An end panel of a garden wagon has to stand upright on the bed by its own weight while the user closes the latches. Two of these pieces under each end panel hold it up. The panel's bottom rail is 13 mm wide, flush with the bed's outer edge, and its underside is 24.5 mm above the bed's ledge. The ledge has an upright lip on its outer 2.5 mm, and the floor mesh begins 19 mm in from the edge. The panel hinges outward about a pin just outside the lip. A 100 N push inward at the panel's top puts about 550 N on each piece. Wet soil collects here. There are four in a wagon, so 120,000 a year.

It is a short strut, so I saw it square from 13 x 13 x 1 tube in S235 and weld it under the rail. Its length is the gap itself, 24.5 mm.

Between the lip and the mesh there are 16.5 mm. The 13 mm section fits with 0.5 mm to the lip and 3 mm to the mesh, and still overlaps the rail by 10 mm for the weld. As the panel folds outward, the foot swings inward and up, away from the lip.

The wall's area is about 46 mm², so 550 N spread evenly gives 12 MPa. But the panel tips onto the foot's inner edge, 3 mm beyond the rail, and the load goes up through the three walls that the rail covers. It lies about 9.5 mm off their common centre, and this bending brings the peak at the rail to about 130 MPa, still below the 235 MPa at which S235 yields. A solid block would only add mass. The open lower end stands unsealed on the ledge, so water can seep out, and the powder coat goes on with the panel.

CAD program (FreeCAD, mm):

```python
"""Panel foot. It is drawn lying along X, centred on the origin; on the wagon X stands upright."""

import FreeCAD as App
import Part
from FreeCAD import Vector

BED_Z = 308
ANGLE = 25
ANGLE_T = 2.5
FLOOR_Z = BED_Z + ANGLE_T
TUBE, TUBE_R = 13, 1.5
TUBE_T = 1
PANEL_Z = BED_Z + ANGLE + 2

length = PANEL_Z - FLOOR_Z
bore = TUBE - 2 * TUBE_T


def rounded_bar(side, radius):
    bar = Part.makeBox(length, side, side, Vector(-length / 2, -side / 2, -side / 2))
    long_edges = [e for e in bar.Edges if abs(e.tangentAt(e.FirstParameter).x) > 0.99]
    return bar.makeFillet(radius, long_edges)


result = rounded_bar(TUBE, TUBE_R).cut(rounded_bar(bore, TUBE_R - TUBE_T))
Part.show(result)
```
